This piece sits on the floor of a folding camera's body. It stores the lens carriage when the camera is shut and carries the hinge of the drop bed. We need 1,000 a year.

Datum: the hinge axis; y forward, z up, x from the centre.
- Body floor at z 0.4, rear wall at y −29.5. At x 25.3 to 36.5 on each side the floor is cut away from y −10.7 forward. Four 2.2 mm holes at x ±22, y −25 and −15, countersunk from below, take M2 × 8 screws.
- Bed guides: inner faces at x ±32, with 2.05 mm holes for 2 mm hinge pins, 10 mm long. Each pin carries up to 25 N.
- Carriage foot: 31 wide, 1.22 thick, sole at z 4.14, parked from y −29.5 to −7.2. Its front and rear ends are bevelled, 0.5 mm below and 0.4 mm above. Its neck is 27.9 wide; the carriage's underside is at z 7.6.
- The carriage's 2 mm lock pin springs outward to x 14.5 at y −10.7.
- The shut bed's slide stands from y −6.9 to −2.9, above z 2.5.

The carriage must enter from the front by hand, without looking.

One piece holds both the hinge and the track, so the parked carriage lines up with the bed. It is milled from 6061 aluminium bar in two set-ups and anodised black; the hinge holes are reamed in a jig.

The main block ends at y −7.1, 0.2 mm behind the shut slide. Two lugs, 6 mm wide and 4 mm high, reach forward through the cut-outs in the floor to the hinge axis. Each grips its pin over 5.9 mm in a hole reamed to 1.98. At 25 N the pin's shear is 25 / 3.14 = 8 MPa.

The T-shaped way has a 28 mm throat and a 31.6 × 1.3 mm undercut, which leaves the foot 0.04 mm above and below. Its mouth flares by 0.8 mm a side over 1.6 mm to lead the carriage in. A 2.1 mm notch in the right lip takes the lock pin. Four M2 threads run through the block for screws from under the floor.

CAD program (FreeCAD, mm):

```python
"""Parking track. Holds the carriage in the body, and carries the bed's hinge pins.

The hinge axis lies at y 0, z 2.1 here, so heights are 2.1 more than in the brief.
"""

import FreeCAD as App
import Part
from FreeCAD import Vector

SKIN = 0.5
WALL = 4.5
HINGE_Y, HINGE_H = 34, 2.1
BED_T = 2
BED_Z = SKIN + BED_T
GUIDE_X = 32
SLIDE_TOP = 9
WAY_X, WAY_Z, UNDERCUT = 14, 6.2, (1.8, 1.3)
FLARE = (0.8, 1.6)
PARK_Y, PARK_SCREWS = (-29.4, -7.1), [(x, y) for x in (-22, 22) for y in (-25, -15)]
POST_Y = 117.8
DRAW = 106.5
GRIP_Y = 12
LOCK_X = 14.5

LOCK_Y = POST_Y + GRIP_Y - HINGE_Y
LUG_W = 6

half = GUIDE_X - 0.1
back, front = PARK_Y
length = front - back
bottom = SKIN + WALL - BED_Z

track = Part.makeBox(2 * half, length, SLIDE_TOP - bottom, Vector(-half, back, bottom))
lugs = [
    Part.makeBox(LUG_W, 12.5, 4, Vector(x, -10.5, HINGE_H - 2))
    for x in (half - LUG_W, -half)
]
track = track.multiFuse(lugs)

# T-slot for the carriage's foot, flared at the front, with the notch that its lock drops into.
throat = front - FLARE[1]
way_points = [
    Vector(-WAY_X, back, WAY_Z),
    Vector(WAY_X, back, WAY_Z),
    Vector(WAY_X, throat, WAY_Z),
    Vector(WAY_X + FLARE[0], front, WAY_Z),
    Vector(-WAY_X - FLARE[0], front, WAY_Z),
    Vector(-WAY_X, throat, WAY_Z),
]
way = Part.Face(Part.makePolygon(way_points + way_points[:1])).extrude(
    Vector(0, 0, SLIDE_TOP - WAY_Z)
)
undercut = Part.makeBox(
    2 * (WAY_X + UNDERCUT[0]), length, UNDERCUT[1], Vector(-WAY_X - UNDERCUT[0], back, WAY_Z)
)
notch_x = (WAY_X - 2, LOCK_X + 0.1)
notch_y = LOCK_Y - DRAW
notch_r = 1.05
p1 = Vector(notch_x[0], notch_y - notch_r, WAY_Z)
p2 = Vector(notch_x[1], notch_y - notch_r, WAY_Z)
p3 = Vector(notch_x[1] + notch_r, notch_y, WAY_Z)
p4 = Vector(notch_x[1], notch_y + notch_r, WAY_Z)
p5 = Vector(notch_x[0], notch_y + notch_r, WAY_Z)
notch_wire = Part.Wire([
    Part.LineSegment(p1, p2).toShape(),
    Part.Arc(p2, p3, p4).toShape(),
    Part.LineSegment(p4, p5).toShape(),
    Part.LineSegment(p5, p1).toShape(),
])
notch = Part.Face(notch_wire).extrude(Vector(0, 0, SLIDE_TOP - WAY_Z))
track = track.cut(way).cut(undercut).cut(notch)

# M2 threads, right through
for x, y in PARK_SCREWS:
    track = track.cut(Part.makeCylinder(2 / 2, SLIDE_TOP, Vector(x, y, 0)))

# Reamed to grip a dowel pin, through both lugs
track = track.cut(
    Part.makeCylinder(
        (2 - 0.02) / 2, 2 * GUIDE_X, Vector(-GUIDE_X, 0, HINGE_H), Vector(1, 0, 0)
    )
)

result = track.removeSplitter()
Part.show(result)
```
